This part carries a robot's wheel on its motor shaft. Users change wheels themselves, and the part should stay on the shaft when they do.

All lengths run outward from the gearbox's face. A boss ends at 6 mm. The shaft is 6 mm in diameter and ends at 21 mm; its last 12 mm have a flat, 5.5 mm over. The wheel has a 14 mm round bore from 8.8 to 15.3 mm, then a hexagon socket 12.1 mm across flats to 24.8 mm, then a 12.2 mm round bore that ends on a web at 28.8 mm. An M4 screw comes through the web from outside and reaches 6 mm further in.

The drive gives up to 0.25 N m either way. The wheel carries 22 N, 26 mm out. Four a robot, 8,000 a year, indoors.

The wheel's socket suggests hexagon bar, 12 mm across flats, which drives the wheel with no milling. Brass C360 turns and taps quickly at this number and needs no coating indoors.

The hub runs from 6.8 to 28.8 mm, so it is 22 mm long. It clears the boss by 0.8 mm and meets the wheel's web. The last 5 mm are turned to 11.8 mm to enter the round end of the socket. That leaves 8.5 mm of hexagon in engagement.

The 6 mm bore is 14.2 mm deep and stops on the shaft's end, so the hub needs no gauge when it is fitted. Beyond it an M4 thread takes the wheel screw.

An M3 set screw, 6 mm from the inner end, presses on the flat. Its tip reaches only about 1 mm to each side of the shaft's axis, so 0.25 N m loads the screw with about 250 N. It lies within the wheel's 14 mm bore, so it has room there and stays tight when the wheel comes off.

CAD program (FreeCAD, mm):

```python
"""Hub. z runs outward from its inner end, which lies 6.8 mm from the gearbox's face."""

import math

import FreeCAD as App
import Part
from FreeCAD import Vector

LEAD = 0.5  # lead-in chamfers
TRACK = 192
MOTOR_X = 70  # the gearbox's face
SHAFT_D = 6
SHAFT_L = 21
PLATE_T = 1.2
PLATE_GAP = 32
WHEEL_W = PLATE_GAP + 2 * PLATE_T
HUB_AF, HUB_L, HUB_HEX_L, HUB_PILOT_D = 12, 22, 17, 11.8  # 12 mm wheel hexagon
SET_SCREW_Z = 6
SOCKET_L = 20
WHEEL_Z = TRACK / 2 - MOTOR_X  # along the shaft, from the gearbox's face
HUB_Z = WHEEL_Z - WHEEL_W / 2 + SOCKET_L - HUB_L
HUB_BORE_L = SHAFT_L - HUB_Z  # the hub stops on the shaft's end

corner_r = HUB_AF / 2 / math.cos(math.radians(30))
corners = [
    Vector(corner_r * math.cos(math.radians(a)), corner_r * math.sin(math.radians(a)), 0)
    for a in range(0, 360, 60)
]
hexagon = Part.Face(Part.makePolygon(corners + corners[:1]))
hub = hexagon.extrude(Vector(0, 0, HUB_HEX_L))
hub = hub.fuse(Part.makeCylinder(HUB_PILOT_D / 2, HUB_L)).removeSplitter()
hub = hub.cut(Part.makeCylinder(SHAFT_D / 2, HUB_BORE_L))
rims = [
    e
    for e in hub.Edges
    if isinstance(e.Curve, Part.Circle)
    and (abs(e.CenterOfMass.z) < 0.01 or abs(e.CenterOfMass.z - HUB_L) < 0.01)
]
hub = hub.makeChamfer(LEAD, rims)
hub = hub.cut(Part.makeCylinder(2, HUB_L))  # M4
hub = hub.cut(
    Part.makeCylinder(1.5, HUB_AF, Vector(0, 0, SET_SCREW_Z), Vector(0, 1, 0))
)  # M3, onto the shaft's flat

result = hub
Part.show(result)
```
